- Function: fixed stub axle on which a tracked robot's rear suspension arm swings, standing out from the hull's side plate.
- Datum: the side plate's outer face, on the pivot's axis.
- Side plate: 5 mm thick, with a 12 mm hole on the axis. Six M4 countersunk screws on a 24 mm circle come from inside and stand 5 mm proud. The plate's lower edge is 33.5 mm below the axis.
- Arm: two sealed bearings 12 × 24 × 6, inner rings 15.8 mm across, between 27 and 63 mm from the plate. They must be held endwise by a 12 × 1 retaining ring.
- Load: up to 1,000 N across the axis at 45 mm from the plate, when the track jams at peak torque. The arm swings 18°.
- Mud, water, road salt.
- 300 pieces a year.

The load bends a cantilever: 1,000 N × 45 mm = 45 N m at the plate. I turn the pivot in one piece from stainless 420, strong enough at 12 mm diameter and, once passivated, slower to rust under the bearings than plain steel.

At the shoulder, where the axle drops to 12 mm, each bearing brings 500 N at 3 and 33 mm: 18 N m, or 106 MPa. From there a cone widens to a 38 mm flange. It stiffens the root and gives the screws metal to hold in: the flange's rim is only 3 mm thick, while the M4 threads run 8 mm deep. The tapping holes are drilled right through and come out in the cone.

The cone stops 1.5 mm short of the bearing. A shoulder of 15.5 mm goes on alone, so only the inner ring is touched.

A spigot of 11.98 mm centres the pivot in the plate. The seat is 11.99 mm, so the arm slides on by hand, and the ring's groove starts 0.1 mm beyond the second bearing. The flange has two flats, 29 mm apart.

CAD program (CadQuery, mm):

```python
"""Rear pivot. z = 0 is the side plate's outer face."""

import cadquery as cq

CORE = {2: 1.6, 2.5: 2.05, 3: 2.5, 4: 3.3, 5: 4.2, 6: 5}
TRACK_X = 233                        # middle of each track
SHAFT_D, SHOULDER_D = 12, 15.5
SLIP_D = SHAFT_D - 0.01
FLANGE_BOLTS = 24
CLIP_GROOVE, CLIP_W = 11.5, 1.1                                      # DIN 471 12 x 1
ARM_W = 36
PIVOT_FLANGE, PIVOT_LAND = (38, 29, 3), 1.5          # diameter, flats, rim; its cone ends so far short of the arm's bearing
PLATE_X = 183
PLATE_T = 5
PLATE_OUTER = PLATE_X + PLATE_T

ARM_X = (TRACK_X - ARM_W / 2, TRACK_X + ARM_W / 2)

PIVOT_CONE, PIVOT_THREAD = ARM_X[0] - PLATE_OUTER - PIVOT_FLANGE[2] - PIVOT_LAND, 8

d, flats, t = PIVOT_FLANGE
inner, clip = ARM_X[0] - PLATE_OUTER, ARM_X[1] + 0.1 - PLATE_OUTER
end = clip + 4
edge = 0.4                           # chamfer on projecting edges
spigot_r, shoulder_r, slip_r = (SHAFT_D - 0.02) / 2, SHOULDER_D / 2, SLIP_D / 2

# Half section: spigot, flange, cone, shoulder, then the shaft with its clip groove
pivot = (
    cq.Workplane("XZ")
    .polyline([
        (0, -PLATE_T),
        (spigot_r - edge, -PLATE_T),
        (spigot_r, -PLATE_T + edge),
        (spigot_r, 0),
        (d / 2 - edge, 0),
        (d / 2, edge),
        (d / 2, t - edge),
        (d / 2 - edge, t),
        (shoulder_r, t + PIVOT_CONE),
        (shoulder_r, inner - edge),
        (shoulder_r - edge, inner),
        (slip_r, inner),
        (slip_r, clip),
        (CLIP_GROOVE / 2, clip),
        (CLIP_GROOVE / 2, clip + CLIP_W),
        (slip_r, clip + CLIP_W),
        (slip_r, end - edge),
        (slip_r - edge, end),
        (0, end),
    ])
    .close()
    .revolve(360, (0, 0, 0), (0, 1, 0))
    .intersect(cq.Workplane("XY").box(2 * d, flats, 8 * d))
)

# Flange bolt holes, from the plate's side
bolts = cq.Workplane("XY").polarArray(FLANGE_BOLTS / 2, 0, 360, 6)
pivot = (
    pivot
    .cut(bolts.circle(4 / 2).extrude(PIVOT_THREAD))
    .cut(bolts.circle(CORE[4] / 2).extrude(t + PIVOT_CONE))
)

result = pivot
```
